The idle side of a tilting camera cradle runs on a small bearing. Design its holder; 100 a year.

Datum: the tilt axis, at a plane 84 mm to the right of the yoke's middle. Nothing of your part may lie inboard of that plane.

The bearing is a 695: 5 mm bore, 13 mm outside, 4 mm wide. It goes in from the outboard side, with its inner face 3 mm from the datum plane. The cradle's pin, 7.4 mm thick, reaches it from inboard.

A 12 mm yoke tube comes from behind, level with the axis, 8 mm outboard of the plane. It ends 35 mm short of the axis and has a 3.1 mm upright hole 10 mm from its end.

Two posts, 6 mm thick, turn with the cradle at 17 mm radius and reach 7 mm past the plane. With the camera level they stand 106.7° and 313.3° round from forward, counted upward. Your part must stop them at 33° up and 93° down.

Loads: 22 N on the bearing in a hard landing, 23 N from a post.

The stops fix the shape between axis and tube. A post touches when its centre is 11 mm from the tail's middle line, so a straight tail 16 mm wide, pointing at the tube, stops both posts at the right angles.

I mill the part from 6061-T6. The head is a 20 mm disc, 7 mm thick. That leaves 3.5 mm round the bearing and 4 mm between the disc and the circling posts, and it gives the posts their full 7 mm of contact on the tail.

The seat is 12.99 mm for a light press fit, 4 mm deep, and is kept free of anodising. Behind it an 11.5 mm hole leaves a shoulder for the outer ring only, with 2 mm round the pin.

The tail ends in a 16 mm square block with a 12.1 mm socket, 19 mm deep. The tube is bonded in and secured by an M3 bolt through a 3.4 mm hole. Bending in the tail is under 4 MPa.

CAD program (CadQuery, mm):

```python
"""Tilt bearing mount."""

import cadquery as cq

CLEAR = {2.5: 2.9, 3: 3.4}
BEARING_W = 4
BEARING_SEAT = 12.99
RAIL_D = 12
FITTING = 16
SOCKET_L = 19
BOLT_FROM = 10
SOCKET_PLAY = 0.1
MOUNT_TAIL = (-54, -32)
BOSS_D = 20
BOSS_T = 7
BOSS_WAY = 11.5

MOUNT_BOLT = MOUNT_TAIL[0] + SOCKET_L - BOLT_FROM


def tilt_mount(d, low, high, tube_z):
    """A disc about the tilt axis (z), and a tail toward -x with the socket for a side tube."""
    w, (end, root) = FITTING / 2, MOUNT_TAIL
    tail = cq.Workplane("XY", origin=(end, 0, low)).box(
        -end, FITTING, high - low, centered=(False, True, False)
    )
    block = cq.Workplane("XY", origin=(end, 0, low)).box(
        root - end, FITTING, tube_z + w - low, centered=(False, True, False)
    )
    socket = (
        cq.Workplane("YZ", origin=(end, 0, tube_z))
        .circle((RAIL_D + SOCKET_PLAY) / 2)
        .extrude(SOCKET_L)
    )
    bolt = (
        cq.Workplane("XZ", origin=(MOUNT_BOLT, w, tube_z))
        .circle(CLEAR[3] / 2)
        .extrude(FITTING)
    )
    return (
        cq.Workplane("XY", origin=(0, 0, low))
        .circle(d / 2)
        .extrude(high - low)
        .union(tail)
        .edges("|Z")
        .filter(lambda e: root < e.Center().x < 0)
        .fillet(4.5)
        .union(block)
        .cut(socket)
        .cut(bolt)
    )


way = cq.Workplane("XY").circle(BOSS_WAY / 2).extrude(BOSS_T)
seat = (
    cq.Workplane("XY")
    .workplane(offset=BOSS_T - BEARING_W)
    .circle(BEARING_SEAT / 2)
    .extrude(BEARING_W)
)

result = tilt_mount(BOSS_D, 0, BOSS_T, FITTING / 2).cut(way).cut(seat)
```
